A toy quadcopter, built 100,000 times a year, needs a lower shell that closes its body and holds its battery, camera and arm pivots. From the floor under the rotors' centre (nose −y, z up), the upper shell meets it at z 13, 4.85 mm pivots end at x ±46.1, y ±55, z 11.8, and 3.4 mm roof bosses for 1.7 × 6 mm screws end at z 20.4, at x ±20.7, y −64.9 and x ±19.2, y 54. The battery, 28.4 wide with its underside at z 4.55, stops at y −12 behind its 8.6 mm wide plug at x −6 and latches by a 0.8 mm barb at y 65, while the camera reaches 8.1 mm below its tilt axis at y −64, z 10.65, on 3 mm pins with 5 mm rubber rings at x ±9, and must not strike the ground when a level landing presses the body down. Four light boards have their undersides at z 8.4, over 5.34 mm lenses in the floor at x ±21.5, y ±33, and are held by 1.4 × 4 mm screws at x ±21.5, y ±38.6. Four detent leaves for the arms are pressed from below onto keys of the upper shell, with their undersides at z 16.5, and need a support close under them at x ±33.7, y ±43 so that they cannot drop off.

One ABS injection moulding can hold all these seats. Its floor lies at z 3.5, is 1 mm thick, and is slotted to save mass.

The camera's lowest point is 10.65 − 8.1 = 2.55 mm above the ground. Four heels reach down to z 1.6, so they touch first when the body comes down level.

Each pivot ends in a 5 mm socket with a screw hole below it. The body screws stand in tubes that rise to z 21, with their heads seated at z 19.2. A 6 mm screw therefore has 4.8 mm of thread in the roof's boss.

The rubber rings lie in 4.7 mm seats, which squeeze them 0.15 mm a side and give the tilt its friction.

A pocket lets the battery plug float by about 0.1 mm a side to find its socket, and the pocket's rear wall is the battery's stop. The latch window ends at y 65.4, which leaves the barb 0.4 mm of play.

The part in CadQuery (millimetres):

```python
"""Belly."""

import math
import cadquery as cq

WALL = 1.0
ARM_WALL = 0.9
RIB_T = 1.1
DRAFT, RIB_DRAFT = 1.5, 0.6
GAP = 0.1
LEAD_IN = 0.3
RUN_PLAY = 0.15
PILOT_D = 1.1
BOSS_D = 3
BIG_CLEAR_D = 1.9
BIG_BOSS_D = 3.4
ROTOR_X, ROTOR_Y = 79, 74
ARM_ANGLE, ARM_LENGTH, FOLD = 30, 38, 120
CORNERS = {"front left": (1, -1), "front right": (-1, -1), "rear left": (1, 1), "rear right": (-1, 1)}
BELLY_Z = 3.5
PARTING_Z = 13
FLOOR_Z = BELLY_Z + WALL
FRONT_Y, TAIL_Y = -62, 72
HULL = [(21, FRONT_Y, 2), (30.4, -52.5, 2), (30.4, -17, 2), (26, -8, 2), (26, 17, 2), (31, 30, 3), (26.6, TAIL_Y, 4)]
BELLY_CHAMFER = 0.8
HEELS, HEEL_SIZE, HEEL_Z = [(27.4, -22), (27.6, 33)], (3, 7), 1.6
BODY_SCREWS = [(side * x, y) for x, y in ((20.7, -64.9), (19.2, 54)) for side in (1, -1)]
NOSE_POST_D, NOSE_POST_Z = 5.8, 6.2
WELL_D, WELL_BORE, WELL_TOP, SPIGOT = 5.3, 3.45, 21, 0.6
WELL_SEAT_Z = WELL_TOP - SPIGOT - 1.2
VENT_X, VENT_Y, VENT_PITCH, VENTS, VENT_SIZE = 8, -29, 3.2, 4, (13, 1.6)
SIDE_VENTS = [(19.9, 0, 7, 15), (21.5, -48.4, 9, 4), (21.5, 45.6, 9, 3), (20.5, 63.6, 7.6, 3)]  # rows of (x, y, length, slots)
BAY_WINDOW = [(12.6, -9.6, 4), (12.6, 49, 4)]
SHOULDER = [(-30, -11.4, 0), (2.2, -8.6, 2), (6.6, -6, 2), (6.6, 6, 2), (2.2, 8.6, 2), (-30, 12, 0)]
EAR_Z = 10.6
EAR_FLOOR = EAR_Z + 1.2
POST_D = 5
COLLAR_D = 7.2
LEAF_H = 4.4
LEAF_TOP = 20.9
LEAF_L = 15.5
LEAF_ANGLE = 40
KNEE_L = 1.6
NOSE_REACH = 5.2
NOTCH_ANGLE = 180 - FOLD / 2
KEY_W = 1.8
KEY_L = 7.2
EYE_W = 3.6
CAMERA_Y = -64
TILT = 80
PIN_D = 3
RING_SEAT_D = 4.7
RING_X = 9
CAMERA_Z = PARTING_Z - RING_SEAT_D / 2
CHEEK_X0, CHEEK_X1, CHEEK_R, CHEEK_CHAMFER = 8.3, 10.9, 3.4, 2
FIN_X = 4.6
FIN_H = 1.6
LINTEL_Z = 19
BATTERY_W = 28.4
BATTERY_Y0 = -12
BATTERY_Z1 = 14.8
BAY_PLAY = 0.2
FENCE = (25, 35)
LATCH_W = 15
CATCH_Y = 65
CATCH_PLAY = 0.4
CHARGER_Z = 8.6
POWER_X = -6
POWER_W = 8.6
POWER_H = 3.6
POWER_L = 5
POCKET_WALL = 1.25
BOARD_T = 0.8
LIGHT_X = 21.5
LIGHT_Y = 33
LIGHT_Z = 8.4
LIGHT_SCREW = 5.6
LENS_D = 5.4


def lean(height, draft=DRAFT):
    return abs(height) * math.tan(math.radians(draft))


def polar(radius, angle):
    return radius * math.cos(math.radians(angle)), radius * math.sin(math.radians(angle))


def both_sides(half):
    return [*half, *((-x, y, r) for x, y, r in reversed(half))]


def oblong(x0, y0, x1, y1, r=0):
    return [(x0, y0, r), (x1, y0, r), (x1, y1, r), (x0, y1, r)]


def centred(x, y, width, length, r=0):
    return oblong(x - width / 2, y - length / 2, x + width / 2, y + length / 2, r)


def plan(corners, inset=0, z=0):
    """The level outline through corners (x, y, radius) at height z, set in all round by inset."""
    if sum(a[0] * b[1] - b[0] * a[1] for a, b in zip(corners, [*corners[1:], corners[0]])) < 0:
        corners = corners[::-1]
    spots, moved = [cq.Vector(x, y, 0) for x, y, _ in corners], []
    for k, (_, _, radius) in enumerate(corners):
        come, go = (spots[k] - spots[k - 1]).normalized(), (spots[(k + 1) % len(spots)] - spots[k]).normalized()
        inward = cq.Vector(-come.y - go.y, come.x + go.x, 0) * (1 / (1 + come.dot(go)))
        moved.append((spots[k] + inward * inset, radius and max(radius - inset * math.copysign(1, come.cross(go).z), 0.3)))
    outline = cq.Face.makeFromWires(cq.Wire.makePolygon([spot for spot, _ in moved], close=True))
    for spot, radius in moved:
        if radius:
            corner = min(outline.Vertices(), key=lambda v: (v.Center() - spot).Length)
            outline = outline.fillet2D(radius, [corner])
    return outline.moved(cq.Location((0, 0, z)))


def block(corners, levels):
    """A body on one outline, through levels (z, inset)."""
    return cq.Solid.makeLoft([plan(corners, inset, z).outerWire() for z, inset in levels], True)


def rib(corners, root, tip):
    """A rib or a pocket that has the outline at its tip and widens toward its root."""
    return block(corners, [(root, -lean(tip - root, RIB_DRAFT)), (tip, 0)])


def post(x, y, d, root, tip):
    """A boss or a cored hole that is d across at its tip and widens toward its root."""
    radii = (d / 2 + lean(tip - root, RIB_DRAFT), d / 2)
    return cq.Solid.makeCone(*(radii if root < tip else radii[::-1]), abs(tip - root), cq.Vector(x, y, min(root, tip)))


def disc(x, y, d, z0, z1):
    return cq.Solid.makeCylinder(d / 2, abs(z1 - z0), cq.Vector(x, y, min(z0, z1)))


def lead_in(x, y, d, mouth, size=LEAD_IN):
    """The chamfer at the mouth of a bore that runs down."""
    return cq.Solid.makeCone(d / 2 - size, d / 2 + size, 2 * size, cq.Vector(x, y, mouth - 2 * size))


def hand(corner):
    """+1 where the rotor turns anticlockwise; there the shoulder is closed on the arm's +y side."""
    return corner[0] * corner[1]


def arm_place(corner):
    side, end = corner
    heading = end * ARM_ANGLE if side > 0 else 180 - end * ARM_ANGLE
    return cq.Location((side * ROTOR_X, end * ROTOR_Y, 0), (0, 0, 1), heading)


def on_arm(corner, x, y, z):
    return (arm_place(corner) * cq.Location((x, y, z))).toTuple()[0]


def at_hinge(corner, along, across):
    return on_arm(corner, along - ARM_LENGTH, hand(corner) * across, 0)[:2]


def round_hinge(corner, corners):
    return [(*at_hinge(corner, along, across), r) for along, across, r in corners]


HINGES = [at_hinge(corner, 0, 0) for corner in CORNERS.values()]
LEAF_ROOT = cq.Vector(*polar(NOSE_REACH, NOTCH_ANGLE)) + cq.Vector(*polar(KNEE_L, LEAF_ANGLE + 90)) - cq.Vector(*polar(LEAF_L, LEAF_ANGLE))
EYE = LEAF_ROOT - cq.Vector((KEY_L - KEY_W) / 2, 0)
BAY_X = BATTERY_W / 2 + BAY_PLAY
BAY_Z = BATTERY_Z1 + BAY_PLAY
PLUG_Y1 = BATTERY_Y0 - POCKET_WALL
PLUG_Y0 = PLUG_Y1 - POWER_L
POWER_Z = CHARGER_Z + BOARD_T + POWER_H / 2
CAMERA_NOTCH = oblong(-CHEEK_X0, CAMERA_Y - 6, CHEEK_X0, CAMERA_Y + 6.5)
FIN_DROP = (FRONT_Y + WALL + lean(LINTEL_Z - PARTING_Z) - CAMERA_Y) * math.sin(math.radians(TILT)) - (LINTEL_Z - CAMERA_Z) * math.cos(math.radians(TILT)) + 0.05
BAY_MOUTH = oblong(-BAY_X, TAIL_Y - 3, BAY_X, TAIL_Y + 3)


def cheek(side):
    return oblong(side * (CHEEK_X0 - 0.2), CAMERA_Y - CHEEK_R, side * CHEEK_X1, FRONT_Y + 0.7)


def belly_hull(inset):
    knee = inset + lean(PARTING_Z - BELLY_Z - BELLY_CHAMFER)
    return block(both_sides(HULL), [(BELLY_Z + inset, knee + BELLY_CHAMFER - inset * 0.6), (BELLY_Z + BELLY_CHAMFER + inset * 0.4, knee), (PARTING_Z, inset)])


SADDLES = [(RING_SEAT_D, CHEEK_X0 - 1, RING_X + 0.7), (PIN_D + 2 * GAP, CHEEK_X0, CHEEK_X1 + 1)]
LIGHTS = [(side * LIGHT_X, end * LIGHT_Y, end) for side, end in CORNERS.values()]


def ear(corner):
    return round_hinge(corner, SHOULDER)


def saddle(x, d, length):
    return (
        cq.Workplane("YZ", origin=(x, CAMERA_Y, CAMERA_Z))
        .moveTo(-d / 2, 5)
        .lineTo(-d / 2, 0)
        .threePointArc((0, -d / 2), (d / 2, 0))
        .lineTo(d / 2, 5)
        .close()
        .extrude(length)
    )


nose_wells, tail_wells = BODY_SCREWS[:2], BODY_SCREWS[2:]

# lower ears of the hinge forks
ears = cq.Workplane()
for corner in CORNERS.values():
    ears = ears.union(block(ear(corner), [(EAR_Z, 0.4), (PARTING_Z, 0)]))
    ears = ears.cut(block(ear(corner), [(EAR_FLOOR, WALL + 0.3), (PARTING_Z, WALL + 0.1)]))
for x, y in HINGES:
    ears = (
        ears.union(disc(x, y, COLLAR_D, EAR_FLOOR, PARTING_Z))
        .cut(disc(x, y, POST_D, EAR_FLOOR, PARTING_Z))
        .cut(lead_in(x, y, POST_D, PARTING_Z))
        .cut(disc(x, y, BIG_CLEAR_D, EAR_Z, PARTING_Z))
    )

# cheeks of the camera, and heels under the hips
cheeks = cq.Workplane()
for side in (1, -1):
    cheeks = cheeks.union(block(cheek(side), [(CAMERA_Z - CHEEK_R, 0.1), (PARTING_Z, 0)]))
    for x, y in HEELS:
        cheeks = cheeks.union(block(centred(side * x, y, *HEEL_SIZE, 1.2), [(HEEL_Z, 0.3), (BELLY_Z + 0.5, 0)]))
y, z = CAMERA_Y - CHEEK_R, CAMERA_Z - CHEEK_R
cheeks = cheeks.cut(
    cq.Workplane("YZ")
    .polyline([(y, z), (y + CHEEK_CHAMFER, z), (y, z + CHEEK_CHAMFER)])
    .close()
    .extrude(CHEEK_X1, both=True)
)

hollow = cq.Workplane(obj=belly_hull(WALL))
for side in (1, -1):  # battery guides
    hollow = hollow.cut(rib(oblong(side * BAY_X, PLUG_Y1, side * (BAY_X + WALL), TAIL_Y + 2), BELLY_Z, FLOOR_Z + 2))

fittings = cq.Workplane()
for x, y in nose_wells:
    fittings = (
        fittings.union(post(x, y, NOSE_POST_D, PARTING_Z, NOSE_POST_Z))
        .union(post(x, y, WELL_D, PARTING_Z, WELL_TOP))
        .union(rib(oblong(x - math.copysign(2.2, x), y, x + math.copysign(0.4, x), FRONT_Y + 0.8), PARTING_Z, NOSE_POST_Z))
    )
fittings = fittings.union(
    rib(oblong(-FIN_X - 1.5, CAMERA_Y + 8.2, FIN_X + 1.5, CAMERA_Y + 8.2 + RIB_T), FLOOR_Z, CAMERA_Z - FIN_DROP - FIN_H - 0.03)
)  # level stop of the camera
for x, y in tail_wells:
    fittings = fittings.union(post(x, y, WELL_D, BELLY_Z + WALL / 2, WELL_TOP))
for side in (1, -1):  # fences that keep the rear leads out of the battery's way
    fittings = fittings.union(rib(oblong(side * (BAY_X + 0.2), FENCE[0], side * (BAY_X + 0.2 + ARM_WALL), FENCE[1]), FLOOR_Z, BAY_Z))
for corner in CORNERS.values():  # fins that keep the detent leaves on their keys
    fin = round_hinge(corner, centred(EYE.x + 1.5, EYE.y, RIB_T, EYE_W - 0.4))
    fittings = fittings.union(rib(fin, EAR_FLOOR - GAP, LEAF_TOP - LEAF_H - RUN_PLAY))
# pocket in which the battery plug floats to meet its socket; its rear wall is the battery's stop
pocket = oblong(POWER_X - POWER_W / 2, PLUG_Y0, POWER_X + POWER_W / 2, PLUG_Y1)
fittings = fittings.union(block(pocket, [(FLOOR_Z, -POCKET_WALL - 0.08), (POWER_Z - 1, -POCKET_WALL)]))
fittings = fittings.cut(block(pocket, [(FLOOR_Z, -GAP), (POWER_Z - 1, -GAP - 0.08)]))
for x, y, end in LIGHTS:  # boss and rest of each light board
    screw_y = y + end * LIGHT_SCREW
    fittings = (
        fittings.union(post(x, screw_y, BOSS_D, FLOOR_Z, LIGHT_Z))
        .cut(post(x, screw_y, PILOT_D - lean(LIGHT_Z - FLOOR_Z, RIB_DRAFT), LIGHT_Z, FLOOR_Z))
        .cut(lead_in(x, screw_y, PILOT_D, LIGHT_Z, 0.2))
        .union(rib(oblong(x - 2, y - end * 4, x + 2, y - end * (4 + RIB_T)), FLOOR_Z, LIGHT_Z))
    )

bores = cq.Workplane()
for x, y in BODY_SCREWS:
    bores = (
        bores.union(post(x, y, WELL_BORE, BELLY_Z, WELL_SEAT_Z))
        .union(disc(x, y, BIG_CLEAR_D, WELL_SEAT_Z, WELL_TOP))
        .union(post(x, y, BIG_BOSS_D + 2 * GAP, WELL_TOP, WELL_TOP - SPIGOT))
    )
bores = bores.union(rib(CAMERA_NOTCH, BELLY_Z - 1, PARTING_Z))
for side in (1, -1):  # saddles of the camera's O-rings and pins
    for d, x0, x1 in SADDLES:
        bores = bores.union(saddle(side * x0, d, side * (x1 - x0)))
bores = bores.union(rib(BAY_MOUTH, PARTING_Z, FLOOR_Z))

# openings in the floor
openings = cq.Workplane(origin=(0, 0, BELLY_Z)).pushPoints([light[:2] for light in LIGHTS]).circle(LENS_D / 2).extrude(WALL)
for window in (
    both_sides(BAY_WINDOW),
    oblong(-LATCH_W / 2 - 2, CATCH_Y - 13, LATCH_W / 2 + 2, CATCH_Y + CATCH_PLAY, 1.5),
):
    openings = openings.union(cq.Solid.extrudeLinear(plan(window, 0, BELLY_Z), cq.Vector(0, 0, WALL)))
for x, y, length, slots in [(VENT_X, VENT_Y + VENT_PITCH, VENT_SIZE[0], VENTS), *SIDE_VENTS]:
    openings = openings.union(
        cq.Workplane(origin=(0, y, BELLY_Z))
        .rarray(2 * x, VENT_PITCH, 2, slots)
        .slot2D(length, VENT_SIZE[1])
        .extrude(WALL)
    )

belly = (
    cq.Workplane(obj=belly_hull(0))
    .union(ears)
    .union(cheeks)
    .cut(hollow)
    .union(fittings)
    .cut(bores)
    .cut(openings)
)

result = belly
```
